After winding, each slot of a motor's stator still has an open mouth, and two coils of different phases lie side by side in it. One piece should shut the mouth and part the coils. Radii are from the shaft axis.
- Lined slot: 12.2 mm wide at radius 50.75, widening to radius 69.75. The mouth inside that is 4 mm wide.
- The two coils leave a gap of 2.3 mm along the slot's middle.
- The core is 120 mm long; at the slot's inner end the coils reach 10 mm past it on each side.
- A rotor turns inside radius 47.3, and nothing may enter the bore at radius 48.
- It goes in from one end, past finished coils.
- About 125 °C, then varnished in place. 4,800 a year.

Both jobs run the whole length of the slot, so a constant T section does them together. It is extruded in PPSU, which insulates and stays stiff at 125 °C, and sawn to length.

The bar of the T is 11 mm wide and 1 mm thick. It spans the 4 mm mouth with 3.5 mm of overlap on each side, so it can't fall into the bore, and leaves 0.6 mm at each edge for sliding in.

The stem is also 1 mm thick and reaches radius 69.45, 0.3 mm short of the back of the lined slot. In the 2.3 mm gap it has about 0.65 mm free on each side, enough to pass coils that aren't quite even.

That 0.3 mm is the T's play in depth: it is 18.7 mm high in a lined slot 19 mm deep. With a stem that reached the back, an extrusion only 0.2 mm over size would jam on its way in; with this one it still has 0.1 mm free.

At 140 mm it stands out 10 mm at each end of the core, as far as the coils at the inner end of the slot.

The model, in CadQuery:

```python
"""Slot wedge."""

import cadquery as cq

SLOT_IN = 50.5
SLOT_OUT = 70
LINER_T = 0.25
WEDGE_W, WEDGE_T, WEDGE_L = 11, 1, 140
WEDGE_PLAY = 0.3  # in depth, so that an extrusion slightly over size still slides in


def wedge_corners():
    """A T: its bar shuts the slot's mouth, its stem parts the two coils."""
    foot, back = SLOT_IN + LINER_T, SLOT_OUT - LINER_T - WEDGE_PLAY
    half = [(foot, WEDGE_W / 2), (foot + WEDGE_T, WEDGE_W / 2), (foot + WEDGE_T, WEDGE_T / 2), (back, WEDGE_T / 2)]
    return [(x, -y) for x, y in half] + half[::-1]


wedge = (
    cq.Workplane("XY")
    .workplane(offset=-WEDGE_L / 2)
    .polyline(wedge_corners())
    .close()
    .extrude(WEDGE_L)
)

result = wedge
```
